Rear shell of a hand-held two-stick controller, 100,000 a year. Datum: centre of the back face, z inward, y toward the top edge.

- Front shell: 145 x 85 outline, meets you at z = 16. Its 4.6 mm bosses, with 1.7 pilots, end at z = 15 at (±31, ±37.4). Its storage well, 57.6 square about y = 4.4, comes down to z = 3.4.
- Circuit board: underside at 16.9, holes at (±64, 0), (±33, −28.5), (±34, 28.6). Keys press on it along y = −31. Buzzer at (−3.5, −31). A 1.8 mm lead soldered to it passes (−32.7, 17) and gets pulled.
- Four AAA cells, 10.3 x 44.3, in pairs about x = ±46, axes at z = 7. Sprung contacts hang from the board at both ends. Doors open to the back.
- Phone holder: a tongue 24.4 wide (20 below z = 1.7), z = 0.1 to 3.25, slides in from the top edge to y = 13. Barbs spread to ±12.8 just below y = 16. It brings 0.17 N m.

It will be dropped.

Everything that opens to the back has to come out of one mould half, so I draw wells, door seats and slot straight in z. The wells have 0.5° of draft; the seats and the slot through the skin, only 1.4 and 1.6 mm deep, do without. The shell is ABS, 1.6 mm thick, injection moulded.

Each cell well is 22.2 x 49, which leaves 2.35 mm at each cell end for a contact. Windows in the well's roof let the contacts hang in. The contacts take the cells either way round, and a reversed cell is charged by the other three and can leak or burst. So each well's roof has a + and a − for each cell, 5 mm wide and sunk 0.3 mm: + toward the top edge at x = −40.55 and 51.45, toward the bottom edge at x = −51.45 and 40.55. The six board bosses end at 16.9, and two ribs hold the board up where keys press on its narrow part. Four wells take the shell screws' heads up to 13.4.

The holder's tongue fills a slot through the back skin, and its wings run between skin and storage well. Over some 25 mm of engagement, 0.17 N m becomes about 7 N at each end. Two rails guide it and end at y = 16.1, where its barbs catch. They are tied to the top wall.

A small fork pinches the lead against the board, so a pull doesn't reach the solder. Nine 1.5 mm holes let the buzzer out.

CAD program (FreeCAD, mm):

```python
"""Controller back."""

from math import radians, tan
import FreeCAD as App
import Part
from FreeCAD import Vector

PILOT = 1.7
CLEAR = 2.4
HEAD = 4.6
BOSS_D = 4.6
WELL_D = 7.2
SKIN, DRAFT = 1.6, 1.0
GRIP_SEAM = 16
SEAM_GROOVE = 0.3
GRIP_QUARTER = [(72.5, 9), (63.7, 16.6), (65.8, 22.3), (61.7, 28.2), (59.6, 28.6), (60.5, 32.7), (54, 40), (26.3, 42.5), (22.3, 38.8)]
GRIP_PEAK = 41.2
BAY = 54.4
BAY_Y = 4.4
CHARGE_LEAD_D = 1.8
LEAD_GRIP = (-32.7, 17)
FACE_KEYS, POWER_KEY = [(7, -31, 180), (19.2, -31, 0)], (-14, -31)
GRIP_BOARD_Z = 16.9
GRIP_SCREWS, GRIP_SEAT = [(x, y) for x in (-31, 31) for y in (-37.4, 37.4)], 13.4
GRIP_BOARD_SCREWS = [(-64, 0), (64, 0), (-33, -28.5), (33, -28.5), (-34, 28.6), (34, 28.6)]
BUZZER, SOUND_HOLE = (-3.5, -31), 1.5
AAA_X = 46
AAA_PITCH = 10.9
WELL, WELL_TOP = (22.2, 49), 12.6
POLE_Y, POLE = 16, (5, 1, 0.3)  # the cells' + and - marks: length, width and depth of a stroke
DOOR_T, DOOR_RIM, DOOR_TAB, DOOR_SLIDE, DOOR_SCREW_Y, TOE_W = 1.4, 1.6, 8, 2, 30.2, 4
STRIP_W = 6
TONGUE_HALF, TONGUE_WING, TONGUE_TIP, TONGUE_Z, TONGUE_PLAY = 10, 12.2, 13, (0.1, 3.25), 0.15  # slides into the controller's back, under the bay's floor
RAIL_Y = (16.1, 37.8)


def mirrored(points, sx, sy):
    """An outline's mirror image, still anticlockwise."""
    return [(sx * x, sy * y) for x, y in points][::sx * sy]


def inset(points, by):
    """An anticlockwise outline moved inward, with mitred corners."""
    moved = []
    for a, b, c in zip(points[-1:] + points[:-1], points, points[1:] + points[:1]):
        u, v = (Vector(*b) - Vector(*a)).normalize(), (Vector(*c) - Vector(*b)).normalize()
        k = by / (1 + u.dot(v))
        moved.append((b[0] - k * (u.y + v.y), b[1] + k * (u.x + v.x)))
    return moved


def lean(z0, z1, draft):
    return abs(z1 - z0) * tan(radians(draft))


def outline(points, z):
    """A closed wire at height z."""
    return Part.makePolygon([Vector(x, y, z) for x, y in points + points[:1]])


def plate(points, z0, z1, draft=0, corner=0):
    """A polygon from z0 to z1; draft narrows it toward z1, and corner rounds an undrafted one."""
    if draft:
        return Part.makeLoft([outline(points, z0), outline(inset(points, lean(z0, z1, draft)), z1)], True, True)
    solid = Part.Face(outline(points, z0)).extrude(Vector(0, 0, z1 - z0))
    if corner:
        upright = [e for e in solid.Edges if abs(e.CenterOfMass.z - (z0 + z1) / 2) < 0.01]
        solid = solid.makeFillet(corner, upright)
    return solid


def block(xs, ys, z0, z1, draft=0):
    """A box between two x and two y; a single number stands for plus and minus."""
    (x0, x1), (y0, y1) = (sorted(s) if isinstance(s, tuple) else (-s, s) for s in (xs, ys))
    return plate([(x0, y0), (x1, y0), (x1, y1), (x0, y1)], z0, z1, draft)


def spun(profile):
    """A profile of (radius, z) points, revolved about z."""
    section = Part.makePolygon([Vector(r, 0, z) for r, z in profile + profile[:1]])
    return Part.Face(section).revolve(Vector(0, 0, 0), Vector(0, 0, 1), 360)


def boss(d, z0, z1, draft=0):
    """A round from z0 to z1; draft narrows it toward z1."""
    return spun([(0, z0), (d / 2, z0), (d / 2 - lean(z0, z1, draft), z1), (0, z1)])


def hole(d, z0, z1, draft=0, lead=0):
    """A hole from its mouth at z0, which lead chamfers, to z1."""
    r, way = d / 2, 1 if z1 > z0 else -1
    return spun([(0, z0), (r + lead, z0), *([(r, z0 + way * lead)] if lead else []), (r - lean(z0, z1, draft), z1), (0, z1)])


def at(places, *shapes):
    """Copies of the shapes at each of the places."""
    return [s.translated(Vector(*p)) for p in places for s in shapes]


def screw_seats(places, seat):
    """Wells in a back shell, down which the screws' heads go."""
    return at(places, hole(HEAD + 0.2, 0, seat, draft=DRAFT / 2, lead=0.3))


GRIP = GRIP_QUARTER + [(0, GRIP_PEAK)] + mirrored(GRIP_QUARTER, -1, 1) + mirrored(GRIP_QUARTER, -1, -1) + [(0, -GRIP_PEAK)] + mirrored(GRIP_QUARTER, 1, -1)
WELLS = [(side * AAA_X, 0) for side in (-1, 1)]


def door_outline(grown, slide=0):
    x, y, tab = WELL[0] / 2 + DOOR_RIM + grown, WELL[1] / 2 + DOOR_RIM + grown, DOOR_TAB / 2 + grown
    end = DOOR_SCREW_Y + 3.2 + grown + slide
    return [(-x, -y), (x, -y), (x, y + slide), (tab, y + slide), (tab, end), (-tab, end), (-tab, y + slide), (-x, y + slide)]


def back_recesses():
    """All that opens to the back: cell wells, door seats, screw wells and the slot for the phone holder."""
    x, y = WELL[0] / 2, WELL[1] / 2
    well = [
        plate(door_outline(0.15, DOOR_SLIDE), 0, DOOR_T, corner=0.8),
        block(x, y, DOOR_T, WELL_TOP, draft=DRAFT / 2),
        block(TOE_W / 2 + 0.2, (-y - DOOR_RIM - 0.15, -y + 1), DOOR_T, DOOR_T + SKIN),  # for the door's toe
    ]
    # a - in the roof at both ends of each cell
    ends = [(px, py) for px in (-AAA_PITCH / 2, AAA_PITCH / 2) for py in (-POLE_Y, POLE_Y)]
    well += at(ends, block(POLE[0] / 2, POLE[1] / 2, WELL_TOP, WELL_TOP + POLE[2], DRAFT / 2))
    # a second stroke makes it a +; a well's two cells lie opposite ways
    well += at([(AAA_PITCH / 2, POLE_Y), (-AAA_PITCH / 2, -POLE_Y)],
               block(POLE[1] / 2, POLE[0] / 2, WELL_TOP, WELL_TOP + POLE[2], DRAFT / 2))
    well += at([(0, DOOR_SCREW_Y)], hole(PILOT, DOOR_T, DOOR_T + 7, lead=0.2))
    mouth = (RAIL_Y[1], GRIP_PEAK + 1)
    return at(WELLS, *well) + screw_seats(GRIP_SCREWS, GRIP_SEAT) + [
        block(TONGUE_HALF + TONGUE_PLAY, (TONGUE_TIP, mouth[1]), 0, SKIN),
        block(TONGUE_WING + TONGUE_PLAY, mouth, 0, TONGUE_Z[1] + TONGUE_PLAY, DRAFT / 2),
    ]


def make_controller_back():
    x, y = WELL[0] / 2, WELL[1] / 2
    groove = plate(inset(GRIP, -1), GRIP_SEAM, GRIP_SEAM - SEAM_GROOVE).cut(
        plate(inset(GRIP, SEAM_GROOVE), GRIP_SEAM, GRIP_SEAM - SEAM_GROOVE))

    # two wells of two cells each stand in the hollow
    wells = at(WELLS,
               plate(door_outline(SKIN, DOOR_SLIDE), 1, DOOR_T + SKIN),
               block(x + SKIN, y + SKIN, DOOR_T, WELL_TOP + SKIN, draft=DRAFT / 2),
               boss(BOSS_D, DOOR_T + 1, DOOR_T + 7, draft=DRAFT / 2).translated(Vector(0, DOOR_SCREW_Y, 0)))
    hollow = plate(inset(GRIP, SKIN), GRIP_SEAM, SKIN, draft=DRAFT).cut(wells)
    back = plate(GRIP, GRIP_SEAM, 0, draft=DRAFT).cut(hollow)

    added, removed = [], []
    added += at(GRIP_SCREWS, boss(WELL_D, 1, GRIP_SEAM, draft=DRAFT / 2))
    removed += at(GRIP_SCREWS,
                  hole(BOSS_D, GRIP_SEAM, GRIP_SEAM - 1, lead=0.3),
                  hole(CLEAR, GRIP_SEAT, GRIP_SEAM))
    added += at(GRIP_BOARD_SCREWS, boss(BOSS_D + 0.2, 1, GRIP_BOARD_Z, draft=DRAFT / 2))
    removed += at(GRIP_BOARD_SCREWS, hole(PILOT + 0.1, GRIP_BOARD_Z, 2 * SKIN, DRAFT / 2, lead=0.2))
    # ribs under the keys on the board's bridge
    added += at([POWER_KEY, ((FACE_KEYS[0][0] + FACE_KEYS[1][0]) / 2, POWER_KEY[1])],
                block(SKIN / 2, 3, 1, GRIP_BOARD_Z, draft=DRAFT / 2))
    # a fork pinches the charging lead against the board, so that no pull reaches its solder
    added += at([LEAD_GRIP], block((-2.3, CHARGE_LEAD_D / 2 + 0.9), SKIN / 2 + 0.1, 1, GRIP_BOARD_Z, draft=DRAFT / 2))
    removed += at([LEAD_GRIP], block(CHARGE_LEAD_D / 2 - 0.1, SKIN, GRIP_BOARD_Z, GRIP_BOARD_Z - CHARGE_LEAD_D + 0.3))
    for side in (-1, 1):  # rails for the phone holder, tied to the top wall
        rail = (side * (TONGUE_WING + TONGUE_PLAY), side * (TONGUE_WING + TONGUE_PLAY + 1.3))
        added.append(block(rail, (RAIL_Y[0], RAIL_Y[1] + 1), SKIN, TONGUE_Z[1]))
        added.append(block(rail, (BAY_Y + BAY / 2 + SKIN + 0.4, RAIL_Y[1] + 1), SKIN, WELL_TOP, DRAFT / 2))
    removed.append(groove)
    removed += back_recesses()
    sound_holes = [(BUZZER[0] + i * 2 * SOUND_HOLE, BUZZER[1] + j * 2 * SOUND_HOLE) for i in (-1, 0, 1) for j in (-1, 0, 1)]
    removed += at(sound_holes, hole(SOUND_HOLE, SKIN, 0, DRAFT))
    # the contacts hang in through these
    contacts = [(px, py) for px in (-AAA_PITCH / 2, AAA_PITCH / 2) for py in (-y + 2.1, y - 2.1)]
    slots = at(contacts, block(STRIP_W / 2 + 0.5, 2, WELL_TOP - 0.5, WELL_TOP + SKIN, draft=-10))
    slots.append(block(TOE_W / 2 + 0.2, (-y - DOOR_RIM - 4, -y - DOOR_RIM), SKIN, DOOR_T + SKIN + 1))  # the toe lies here
    removed += at(WELLS, *slots)
    return back.fuse(added).removeSplitter().cut(removed).removeSplitter()


result = make_controller_back()
Part.show(result)
```
